A drone's two-bladed propeller is held between two identical plates, face to face. Design the plate for the motors that turn clockwise.

From the motor axis: the blades pivot on 3 mm pins, 7 mm long, at 11 mm to either side. Their roots are 10 mm across and 3 mm thick, each with a 0.5 mm washer, and must swing freely. Square to the pins' line the motor has two M2.5 threads, 10.6 mm apart; motors of the other hand have them 12 mm apart, and this propeller must not fit those. The 4 mm shaft stands 2 mm out of the motor's flat top.

At 6,000 rpm each blade pulls outward with about 200 N. Thrust is 11 N, torque 0.25 N m. The propeller must stay in one piece when it is taken off. There are two such motors in each aircraft, so 80,000 plates a year.

The blades' pull sets the plate. Each pin shares its 200 N between two plates, so a pin hole 3 mm across and 1.7 mm deep sees 100 / 5.1 = 20 MPa. PA6-GF30 bears that and moulds cheaply in this quantity.

The plate is 2.6 mm thick, and 0.9 mm stays closed under each pin, so the pins cannot drop out. Its outline is a hull round the pins and screws, 32.6 mm long.

Two bosses, 5.8 mm across, meet those of the opposite plate and keep the plates 3.7 mm apart. Root and washer take 3.5 mm, which leaves 0.2 mm of play.

The bosses are bored 3.5 mm for knurled steel sleeves, pressed through both plates. These hold the propeller together off the motor and carry the screws' preload. At 10.6 mm apart they miss the other motors' threads by 0.7 mm each. A 4.1 mm hole centres the plate on the shaft.

The model, in OpenSCAD:

```openscad
// Clockwise hub half.

$fn = 96;

hand = -1;
SIDES = [1, -1];

BEARING_D = 4;
PIVOT_R = 11;
PIVOT_D = 3;
PIVOT_LENGTH = 7;
HUB_SCREW_Y = hand == 1 ? 6 : 5.3;  // by hand of rotation, so that a propeller fits only its own motors
HUB_LIMITER = 3.5;
HUB_BOSS_D = 5.8;
HUB_T = 2.6;
HUB_SPACE = 3.7;
ROOT_D = 10;

pin_floor = HUB_T + (HUB_SPACE - PIVOT_LENGTH) / 2 - 0.05;

// A drafted boss, d across at its tip.
module post(d, root, tip, draft = 0.6) {
    height = tip - root;
    translate([0, 0, root])
        cylinder(h = height, r1 = d / 2 + height * tan(draft), r2 = d / 2);
}

module plate() {
    linear_extrude(HUB_T)
        hull()
            for (side = SIDES) {
                translate([side * PIVOT_R, 0]) circle(ROOT_D / 2 + 0.3);
                translate([0, side * HUB_SCREW_Y]) circle(HUB_BOSS_D / 2 + 0.5);
            }
}

difference() {
    union() {
        plate();
        for (side = SIDES)
            translate([0, side * HUB_SCREW_Y, 0])
                post(HUB_BOSS_D, HUB_T - 0.5, HUB_T + HUB_SPACE / 2);
    }

    for (side = SIDES) {
        translate([0, side * HUB_SCREW_Y, -1])
            cylinder(h = 7, d = HUB_LIMITER);
        translate([side * PIVOT_R, 0, pin_floor])
            cylinder(h = HUB_T + 1 - pin_floor, d = PIVOT_D);
    }
    translate([0, 0, -1])
        cylinder(h = 4, d = BEARING_D + 0.1);
}
```
